A grill lid's three hinges are screwed to a rear wall of only 1 mm sheet. Behind each hinge we need a piece inside the wall that spreads the hinge's moment to the stiff edges of the firebox: 90,000 a year.

Dimensions run down from the rim and inward from the wall's inner face.

- Hinge: two M6 screws, 25 and 50 down, with nuts on the inside.
- Rim: the wall's top sheet, 1 thick, turns inward, then drops in a step 18 inward, down to 15.
- Floor: top face 134 down. Its rear edge, folded downward, stands 2 inward of the wall.
- Sill: the wall's bottom flange, top face 139 down, with an inside bend radius of 1.

The open lid puts 3.4 N·m on each hinge, pulling its top outward. Thrown back, the lid brings 2.2 J to the three together. It is hot here, with some damp.

The moment has to reach the rim and the floor, so the piece is a beam that spans almost the full height. It is a channel of 2 mm DC01, 36 wide and 12 high, running from 4 to 133 below the rim. If the channel's section across a screw hole took all 3.4 N·m, its 139 mm³ would see 24 MPa. A lid thrown back loads it harder; that needs a test.

At the bottom only the channel's back runs on, as a tongue 28 wide. It slips into the 2 mm gap behind the floor's folded edge and presses on it, so no extra fastener is needed. It ends at 137.5, clear of the sill's bend.

A height of 12 leaves 6 to the step under the rim. Between the cheeks there is 32, enough for flange nuts and a socket. The two holes are 7.

With 90,000 a year and only two folds, a progressive die makes it complete. Heat-resistant paint follows.

The part in CadQuery (millimetres):

```python
"""Hinge backing."""

import cadquery as cq

SHEET = 1.0
THICK = 2.0
BEND_R, RELIEF = 1, 2.5
CHEEK = THICK + BEND_R + 1                              # from the channel's side to the tongue's edge, 1 past the bend
SCREW_HOLE = 7
RIM = 800
WALL_H = 140
FLOOR_H = 5
FLOOR_Z = RIM - WALL_H + SHEET + FLOOR_H
HINGE_DROPS = (25, 50)
RIB_W = 36
RIB_H = 12
RIB_INSET = 4


def channel(t, width, height, length):
    """A U that stands on its back and runs along x from the origin."""
    inside = (
        cq.Workplane("XY", origin=(0, 0, t))
        .box(length, width - 2 * t, height, centered=(False, True, False))
        .edges("|X and <Z").fillet(BEND_R)
    )
    return (
        cq.Workplane("XY")
        .box(length, width, height, centered=(False, True, False))
        .edges("|X and <Z").fillet(BEND_R + t)
        .cut(inside)
    )


def rib(end, tongue):
    """A stiffening channel on XY up to x = end; its back runs on as the given tongue."""
    return (
        channel(THICK, RIB_W, RIB_H, end - RIB_INSET)
        .translate((RIB_INSET, 0, 0))
        .edges("|Y and >Z").fillet(3)
        .union(tongue)
    )


# Inside the rear wall; x is the drop. It leads a hinge's moment up to the rim and down to the floor's flange
end = RIM - FLOOR_Z - 1
tongue = (
    cq.Workplane("XY", origin=(end, 0, 0))
    .box(WALL_H - RELIEF - end, RIB_W - 2 * CHEEK, THICK, centered=(False, True, False))
    .edges("|Z and >X").fillet(2)
)
backing = (
    rib(end, tongue)
    .copyWorkplane(cq.Workplane("XY", origin=(0, 0, THICK)))
    .pushPoints([(drop, 0) for drop in HINGE_DROPS])
    .hole(SCREW_HOLE)
)

result = backing
```
